A submarine's clear hull tube, 100 mm outside, has a deck lying along its top. Something has to tie the two together near the tube's forward end. When the boat is lifted by the deck, about 90 N must go into the tube, and a knock on a fin can twist it with 7 N·m.

Measure from the tube's forward end, on its axis. The tube has a keyway along its crown, round, 4 mm in diameter, centred 50.8 above the axis and 25 long. Ahead of the tube is a plug flange of the same diameter, with a rubber ring at its rim from 3.6 to 6 mm ahead.

The deck is hollow, 35 mm wide inside, with its roof 72 above the axis. From 8.2 mm ahead of the tube's end to 25.2 mm aft of it, the deck's walls are cut back to 54.2 from the axis, which leaves room round the tube. An M4 screw comes through its starboard wall 17 mm aft of the tube's end and 63.5 up. Its tip ends in a pad that fills the port side from x = 10 outward, above 58.2. It all lies in lake water. One is needed.

The load is small but comes from two directions, lift and twist. A printed PLA ring with a block on top takes both.

The ring is 33 mm long, with a bore 0.2 mm clear of the tube a side and a 3.8 mm wall. Lifting 90 N pulls 45 N through each side, 45/(3.8 × 33) = 0.4 MPa.

A bead 3.6 mm in diameter and 24 long grows from the bore into the tube's keyway. Against twist it carries 7,000/50.8 = 138 N on about 1 mm of depth, or 6 MPa.

The block fills the deck's hollow with 0.2 mm a side and is 58 mm high from the axis. A lug, 16 mm long, rises to 69 for the cross screw and stops short of the deck's port pad. It has a 5 mm hole, 7 deep, for a threaded insert, then 4.3 right through.

Ahead of the tube the bore opens by 0.5 mm, so that it doesn't rub on the rubber ring.

The part in FreeCAD (millimetres):

```python
"""Fore collar. y = 0 is its aft end, 25 mm aft of the tube's forward end; y runs aft, z up from the tube's axis, and +x is port."""

import FreeCAD as App
import Part
from FreeCAD import Vector

HULL_R = 50
RING_GAP = 2.4
PUSH_FIT = 0.2
LEAD_IN = 0.5
PLUG_FLANGE = 6
COLLAR_R = 54
COLLAR_KEY_Z = 58
COLLAR_LAP = 25
FORE_COLLAR = 33
KEYWAY_D, KEYWAY_Z = 4, 50.8  # the collar's bead lies in a keyway at the tube's crown
LUG, LUG_X, LUG_Z, CROSS_SCREW_Z = 16, 10, 69, 63.5  # a screw from starboard pins the deck to the collar
DECK_WIDTH = 41
DECK_WALL = 3


def outline(points):
    return Part.Face(Part.makePolygon(points + points[:1]))


length = FORE_COLLAR
way = -1

bore, half, outward = HULL_R + PUSH_FIT, DECK_WIDTH / 2 - DECK_WALL - PUSH_FIT, Vector(0, way, 0)
relief = COLLAR_LAP + PLUG_FLANGE - RING_GAP - 1

# The key stands in the deck's hollow, with a lug for the cross screw
section = [(-half, 0), (half, 0), (half, COLLAR_KEY_Z - 1), (half - 1, COLLAR_KEY_Z), (1 - half, COLLAR_KEY_Z), (-half, COLLAR_KEY_Z - 1)]
key = outline([Vector(x, 0, z) for x, z in section]).extrude(outward * length)
lug = LUG_X - PUSH_FIT
section = [(-half, 0), (lug, 0), (lug, LUG_Z - 1), (lug - 1, LUG_Z), (1 - half, LUG_Z), (-half, LUG_Z - 1)]
part = key.fuse(outline([Vector(x, 0, z) for x, z in section]).extrude(outward * LUG))
screw = Vector(-half, way * LUG / 2, CROSS_SCREW_Z)
part = part.cut(Part.makeCylinder(4.3 / 2, DECK_WIDTH, screw, Vector(1, 0, 0)))
part = part.cut(Part.makeCylinder(2.5, 7, screw, Vector(1, 0, 0)))
part = part.fuse(Part.makeCylinder(COLLAR_R, length, Vector(0, 0, 0), outward)).removeSplitter()

# The bore widens over the plug's face O-ring
section = [(0, 0), (bore + LEAD_IN, 0), (bore, LEAD_IN), (bore, relief), (bore + LEAD_IN, relief + LEAD_IN), (bore + LEAD_IN, length), (0, length)]
part = part.cut(outline([Vector(r, way * y, 0) for r, y in section]).revolve(Vector(0, 0, 0), Vector(0, 1, 0), 360))
bead = Part.makeCylinder(KEYWAY_D / 2 - PUSH_FIT, COLLAR_LAP - 2 * LEAD_IN, Vector(0, way * LEAD_IN, KEYWAY_Z), outward)

result = part.fuse(bead).removeSplitter()
Part.show(result)
```
